- Closes one gear train of a toy car and carries the wheel shaft's outer bearing. One shape serves both sides: 400,000 a year.
- Datum: on the axle at the car's middle, x to the tail, z outward; mm.
- Frame: joint z 8.7; 2 mm screws at (-1.2, -10.2) and (-7, 10.2).
- Shaft: Ø2.5 at (0, 0). The wheel puts 38 N on this bearing; the wheel's collar, inside radius 2.8, starts at z 20.5 and has its floor at z 21.5.
- Gears, tip radius and outer end of the large teeth: 6.45, z 15.5 at (0, 0); 6.05, z 13.15 at (-7.8, -2.2); 5.85, z 10.8 at (-13.9, 2.6). From there a hub of radius 2.4 on the first, and pinions of radius 2.5 on the others, run on to z 15.65, 15.65 and 13.3. Motor pinion: 2.3 at (-20.6, 5.65).
- Pins Ø1.5 end at z 17.1 (second gear) and 16 (third). These two gears may have a gate mark at radius 1.6 on their outer ends.
- The other side's motor, at (-20.6, -5.65), ends at z 7.3 and must not back out.
- Side panel: inner face z 18.4, hole Ø5.25 round the shaft; dowel Ø2 at (-18.5, 0), tip z 13.4.

The shaft's bearing and both gear pins must stay true to each other, so one core in a straight-pull injection mould forms all three holes. Acetal runs well on greased steel.

The bearing is a 5 mm boss that passes the panel and ends at z 21.1, inside the wheel's collar. Its 2.58 mm bore is 5.3 mm long, so 38 N presses with about 3 MPa.

The walls are 1.15 mm and follow the gears with some 0.35 mm of room. The end faces leave the gears 0.15 mm of play. Ring reliefs 0.4 mm deep lie opposite the two gears' gate marks, so that these don't rub.

At the joint an arc-shaped lip reaches 1.3 mm inward. It ends 0.1 mm behind the other side's motor, keeps it in place and walls it off from the grease. A 1.94 mm hole grips the panel's dowel.

The part in CadQuery (millimetres):

```python
"""Gearbox cover."""

import math
import cadquery as cq


def polar(radius, angle):
    """The vector of this length at this angle in the xy plane."""
    return cq.Vector(radius * math.cos(math.radians(angle)), radius * math.sin(math.radians(angle)), 0)


DRAFT = 0.6  # degrees, on ribs, bosses and pockets
SLOPE = math.tan(math.radians(DRAFT))
FIT = 0.1
GRIP = 0.06  # interference of the light push fit on the dowel, which keeps the side panel on while the car is put together
BODY_SIDE = 20
CLEAR_D = 2.2
BOSS_D = 4.2
PANEL_T = 1.6
PANEL_BACK = BODY_SIDE - PANEL_T
DOWEL_X, DOWEL_D, DOWEL_TIP = 0.5, 2, 13.4  # on the axle's height, from each panel into its gearbox cover
AXLE_X = 19
MODULE = 0.4
SHIFT = 0.4
STAGES = [(9, 27), (10, 28), (10, 30)]
CENTRES = [MODULE * ((small + large) / 2 + SHIFT) for small, large in STAGES]
MOTOR_Y, FIRST_ANGLE, SECOND_ANGLE = 5.65, 141, 196  # the train zigzags, so that it passes by the solder tags of the other side's motor
SECOND = polar(CENTRES[2], SECOND_ANGLE)
FIRST = SECOND + polar(CENTRES[1], FIRST_ANGLE)
MOTOR_ANGLE = 180 - math.degrees(math.asin((MOTOR_Y - FIRST.y) / CENTRES[0]))
MOTOR_X = FIRST.x + CENTRES[0] * math.cos(math.radians(MOTOR_ANGLE))
LEVELS, GEAR_WIDE, END_PLAY, THRUST = [9, 11.35, 13.7], 1.8, 0.15, 0.15  # underside of each stage's wheel; play at each end; how far hubs and pinions stand past a wheel
GATE_R, GATE_WAY, GATE_ROOM = 1.6, 0.8, 0.4  # each gear is gated on one end, at this radius; width and depth of the relief that the gate's vestige runs in
PIN_D = 1.5
PIN_ROOM = 10.3
FIRST_FOOT = 6
SECOND_FOOT = 7.1
GEAR_RUN = 0.08
SHAFT_D = 2.5
CAN_LONG = 15
CAN_FRONT = 7.7
FRAME_HALF, BOX_WALL, LOBE_R = 8.7, 1.15, 2.9
FIRST_R, SECOND_R, CHAMBER_R = [MODULE * (large / 2 + 2) for _, large in STAGES]  # room round each wheel
ROOMS = [(FIRST.x, FIRST.y, FIRST_R), (SECOND.x, SECOND.y, SECOND_R), (0, 0, CHAMBER_R)]
COVER_IN = 15.8
COVER_OUT = 17
BEARING_D = 5
BEARING_END = 21.1
EARS = [(-1.2, -10.2), (-7, 10.2)]
EAR_T = 1.5


def boss(x, y, d, tip, root):
    """A drafted post or core pin along z, with this diameter at its tip."""
    long = abs(tip - root)
    post = cq.Solid.makeCone(d / 2 + SLOPE * long, d / 2, long, cq.Vector(x, y, root), cq.Vector(0, 0, tip - root))
    return cq.Workplane(obj=post)


def turned(*points):
    """A solid of revolution about z through (radius, z) corners."""
    return cq.Workplane("XZ").polyline(points).close().revolve(360, (0, 0), (0, 1))


def bore(x, y, d, mouth, floor, lead=0.3):
    """A straight hole along z with a lead-in at its mouth."""
    lead_end = mouth + math.copysign(lead, floor - mouth)
    hole = turned((0, mouth), (d / 2 + lead, mouth), (d / 2, lead_end), (d / 2, floor), (0, floor))
    return hole.translate((x, y, 0))


def rounds(circles, grow, root, tip, edge=0.0):
    """Drafted cylinders along z on (x, y, radius) circles, that much larger at their root; edge is a chamfer round their tips."""
    solid = cq.Workplane()
    for x, y, radius in circles:
        r = radius + grow - SLOPE * abs(tip - root)
        end = [(r + SLOPE * edge, tip - edge), (r - edge, tip)] if edge else [(r, tip)]
        solid = solid.union(turned((0, root), (radius + grow, root), *end, (0, tip)).translate((x, y, 0)))
    return solid


def chamber(grow, top, edge=0.0):
    """What a cover encloses: the three wheels, and a lobe for the motor's pinion."""
    return rounds([*ROOMS, (MOTOR_X, MOTOR_Y, LOBE_R)], grow, FRAME_HALF, top, edge)


def bar(a, b, wide):
    """A round-ended outline between two points, on the cover's rim."""
    dx, dy = b[0] - a[0], b[1] - a[1]
    return (
        cq.Workplane("XY", origin=((a[0] + b[0]) / 2, (a[1] + b[1]) / 2, FRAME_HALF))
        .slot2D(math.hypot(dx, dy) + wide, wide, math.degrees(math.atan2(dy, dx)))
    )


first_top = LEVELS[1] + GEAR_WIDE + THRUST + END_PLAY
first, second = [room[:2] for room in ROOMS[:2]]

cover = (
    chamber(BOX_WALL, COVER_OUT, 0.5)
    .union(bar(*EARS, BOSS_D + 0.2).extrude(EAR_T))
    .cut(chamber(0, COVER_IN))
    .union(boss(0, 0, BEARING_D, BEARING_END, COVER_OUT))
    .union(boss(*first, 3.5, first_top, COVER_IN))
    .union(boss(DOWEL_X - AXLE_X, 0, DOWEL_D + 1.9, DOWEL_TIP - 1.4, COVER_IN))
)
for at in (first, second):
    cover = cover.union(boss(*at, 3.6, PANEL_BACK - 0.2, COVER_OUT))

# this lip keeps the other side's motor in its pocket, and walls its tags off from gears and grease
lip_r, lip_wide = FIRST_R + BOX_WALL / 2, BOX_WALL - 0.15
lip_in, lip_out = lip_r - lip_wide / 2, lip_r + lip_wide / 2
lip_start, lip_end = 216, 216 + 41
lip_mid = (lip_start + lip_end) / 2
corner = polar(lip_out, lip_start)
lip = (
    cq.Workplane("XY", origin=(*first, FRAME_HALF))
    .moveTo(corner.x, corner.y)
    .threePointArc(polar(lip_out, lip_mid), polar(lip_out, lip_end))
    .tangentArcPoint(polar(lip_in, lip_end), relative=False)
    .threePointArc(polar(lip_in, lip_mid), polar(lip_in, lip_start))
    .tangentArcPoint(corner, relative=False)
    .close()
    .extrude(CAN_LONG - CAN_FRONT + FIT - FRAME_HALF)
)

cover = (
    cover.union(lip)
    .cut(bore(0, 0, SHAFT_D + GEAR_RUN, COVER_IN, BEARING_END))
    .cut(bore(*first, PIN_D + 0.02, first_top, FIRST_FOOT + PIN_ROOM, 0.2))
    .cut(bore(*second, PIN_D + 0.02, COVER_IN, SECOND_FOOT + PIN_ROOM, 0.2))
)

# reliefs for the compound gears' gates
inner, outer = GATE_R - GATE_WAY / 2, GATE_R + GATE_WAY / 2
relief = turned((inner, 0), (outer, 0), (outer, GATE_ROOM), (inner, GATE_ROOM))
for at in ((*first, first_top), (*second, COVER_IN)):
    cover = cover.cut(relief.translate(at))

for x, y in EARS:
    cover = cover.cut(bore(x, y, CLEAR_D, FRAME_HALF + EAR_T, FRAME_HALF, 0.1))
cover = cover.cut(bore(DOWEL_X - AXLE_X, 0, DOWEL_D - GRIP, COVER_OUT, DOWEL_TIP - 0.4))

result = cover
```
